On a prosthetic digit, a long coil spring opens the finger by pulling on a link. The clevis couples the two.

Measure from the link's pin, 2.5 x 10 mm, which is fixed in the link. The link's end is 6.2 mm wide there, with a round eye of 2.9 mm radius. Your part must swing on the pin by 65 degrees, as the spring changes direction when the finger closes.

The spring is 5 mm across, of 0.4 mm wire, and ends in a hook. The hook has to bear 9 mm behind the pin's centre, on the middle plane. Its pull goes from 2.3 N on an open finger to 4.9 N on a closed one.

We need 100 a year. Rain and dust reach it.

Five newtons ask for no metal. The clevis is sintered in PA12, and only its fork is reamed, to 2.6 mm, so that it runs dry on the steel pin.

The fork is 10.6 mm wide outside and 6.7 mm inside. This leaves 0.25 mm of play on each side of the link, and prongs 1.95 mm thick. The slot runs back 6.5 mm from the pin, well past the link's 2.9 mm eye, so the part can swing.

Behind the slot the body narrows to a flat stem, 1.8 mm thick and 3.2 mm high, that the spring's small hook can close round. Its 1.2 mm hole takes the 0.4 mm wire easily. The hole's rear edge lies exactly 9 mm from the pin, where the hook bears, and 1.2 mm of nylon stands behind it.

The model, in CadQuery:

```python
"""Clevis."""

import cadquery as cq

GAP = 0.25
PIN_FREE = 2.6
LEAD_IN = 0.3
EYE = 2.9
INNER_FORK = 3.1
OUTER_FORK = 5.3
CLEVIS = 7.5
STEM, STEM_EYE, STEM_HALF, STEM_HOLE = 9, 1.6, 0.9, 1.2     # the stem on which the spring is hooked


def mirrored(half):
    """An outline that is symmetric about x, from its upper half."""
    return half + [(x, -y) for x, y in half[::-1]]


def midplane(plane, half):
    """A workplane from which an extrusion of 2 * half is centred on the plane."""
    return cq.Workplane(plane).workplane(offset=-half)


def pin_hole(d, half):
    """A hole across the digit, with a lead-in at each face."""
    r = d / 2
    return (
        cq.Workplane("XY")
        .polyline([
            (0, -half - LEAD_IN),
            (r + 2 * LEAD_IN, -half - LEAD_IN),
            (r, -half + LEAD_IN),
            (r, half - LEAD_IN),
            (r + 2 * LEAD_IN, half + LEAD_IN),
            (0, half + LEAD_IN),
        ])
        .close()
        .revolve(360, (0, 0), (0, 1))
    )


side = (
    midplane("XZ", OUTER_FORK)
    .polyline(mirrored([(-CLEVIS, STEM_EYE), (-4.5, 1.7), (-1, EYE - 0.3), (0, EYE - 0.3)]))
    .close()
    .extrude(2 * OUTER_FORK)
    .union(midplane("XZ", OUTER_FORK).circle(EYE).extrude(2 * OUTER_FORK))
)

outer = (
    midplane("XY", EYE + 1)
    .polyline(mirrored([(-CLEVIS, 2.2), (-4.2, OUTER_FORK), (4, OUTER_FORK)]))
    .close()
    .extrude(2 * (EYE + 1))
    .edges("|Z")
    .fillet(0.6)
)

inner = (
    midplane("XY", EYE + 1)
    .polyline(mirrored([(1 - CLEVIS, 1.8), (-3.3, INNER_FORK + GAP), (5, INNER_FORK + GAP)]))
    .close()
    .extrude(2 * (EYE + 1))
    .edges("|Z")
    .fillet(0.8)
)

stem = (
    midplane("XZ", STEM_HALF)
    .moveTo(0.5 - CLEVIS, STEM_EYE)
    .lineTo(-STEM + 0.4, STEM_EYE)
    .threePointArc((-STEM + 0.4 - STEM_EYE, 0), (-STEM + 0.4, -STEM_EYE))
    .lineTo(0.5 - CLEVIS, -STEM_EYE)
    .close()
    .extrude(2 * STEM_HALF)
)

stem_hole = (
    midplane("XZ", STEM_HALF + 1)
    .center(-STEM + STEM_HOLE / 2, 0)
    .circle(STEM_HOLE / 2)
    .extrude(2 * (STEM_HALF + 1))
)

result = (
    side.intersect(outer)
    .cut(inner)
    .union(stem)
    .cut(stem_hole)
    .cut(pin_hole(PIN_FREE, OUTER_FORK))
)
```
